- Joins two folding blades to a drone's motor.
- Motor top, the datum: four M3 threads on a 34 mm circle, 60° and 120° from the blade line on both sides. A 6 mm pilot stands 3 mm up in the centre.
- Blades pivot 26 mm either side of the axis, on shoulder screws put in from above: shoulder 6 x 14, thread M5 x 6.
- Each root is 6.5 mm thick and 28 mm wide, round toward the motor's axis, square outward. It has a 0.5 x 18 mm washer on each face and a spring 0.55 mm high on top.
- A 3 mm plate over both roots holds the screws' upper ends. It has two M3 clearance holes, 7 mm either side of the axis.
- Blades fold at least 90° either way and must stop there.
- At 4,700 rpm each blade pulls 2.7 kN; thrust 140 N, torque 5 N m.
- Outdoors; 1,800 a year.

The blade pull settles this part. A screw held only at its foot would bend under 2.7 kN, so hub and plate each hold one end of the shoulder. The hub's end is slightly nearer the blade and takes about 1,420 N. Its counterbore holds 2.95 mm of the shoulder: 1,420 / (6 x 2.95) = 80 MPa, comfortable for 6061-T6. I mill the hub from the solid and anodise it.

A bar 20 mm wide and 9.5 mm high runs under both pivots and has room for the counterbore and the 6 mm of M5 thread. A 3 mm foot, 42 mm across, spreads beside it for the four motor screws, whose heads clear the bar by 2 mm.

In the middle a post rises 8.05 mm above the bar, the height of root, washers and spring, and carries the plate. It is 22 mm long, so the round root ends pass it by 1 mm. The root's flat side meets the post's corner at about 96° and stops the blade.

The model, in CadQuery:

```python
"""Propeller hub."""

import math
import cadquery as cq

CLEAR = {3: 3.4, 4: 4.5, 6: 6.6, 12: 12.2}  # M3 to ISO 273, medium; the hub uses no other entry
PLATE_T = 3
HUB_PCD, HUB_D, HUB_FOOT, HUB_BAR, HUB_W, HUB_POST_L, HUB_POST_R, HUB_SCREW_X = 34, 42, 3, 9.5, 20, 22, 2, 7
BLADE_X = 26
BLADE_ROOT_T = 6.5
BLADE_WASHER_T = 0.5
BLADE_PIN_D = 6
BLADE_PIN_L = 14
SPRING_FITTED = 0.55
BLADE_STACK = BLADE_ROOT_T + 2 * BLADE_WASHER_T
HUB_H = HUB_BAR + BLADE_STACK + SPRING_FITTED
BLADE_PIN_PILOT = HUB_BAR + BLADE_PIN_L - HUB_H - PLATE_T


def polar(r, angle):
    return r * math.cos(math.radians(angle)), r * math.sin(math.radians(angle))


HUB_SCREWS = [polar(HUB_PCD / 2, a) for a in (60, 120, 240, 300)]

foot = (
    cq.Workplane("XY")
    .circle(HUB_D / 2)
    .extrude(HUB_FOOT)
    .union(cq.Workplane("XY").slot2D(2 * BLADE_X + HUB_W, HUB_W).extrude(HUB_FOOT))
    .edges("|Z")
    .filter(lambda e: 1 < abs(e.Center().x) < HUB_D / 2 and abs(e.Center().y) > 1)
    .fillet(5.5)
)
bar = cq.Workplane("XY").slot2D(2 * BLADE_X + HUB_W, HUB_W).extrude(HUB_BAR)
# the post carries the top plate and stops the folded blades
post = (
    cq.Workplane("XY")
    .box(HUB_POST_L, HUB_W, HUB_H, centered=(True, True, False))
    .edges("|Z")
    .fillet(HUB_POST_R)
)

hub = (
    foot.union(bar)
    .union(post)
    .copyWorkplane(cq.Workplane("XY", origin=(0, 0, HUB_H)))
    .pushPoints(HUB_SCREWS)
    .hole(CLEAR[3])
    .copyWorkplane(cq.Workplane("XY", origin=(0, 0, HUB_BAR)))
    .pushPoints([(-BLADE_X, 0), (BLADE_X, 0)])  # hub and plate hold each shoulder in double shear
    .cboreHole(5, BLADE_PIN_D, BLADE_PIN_PILOT)
    .copyWorkplane(cq.Workplane("XY", origin=(0, 0, HUB_H)))
    .pushPoints([(-HUB_SCREW_X, 0), (HUB_SCREW_X, 0)])
    .hole(3)
    .pushPoints([(0, 0)])
    .hole(6)  # on the motor's pilot
)

result = hub
```
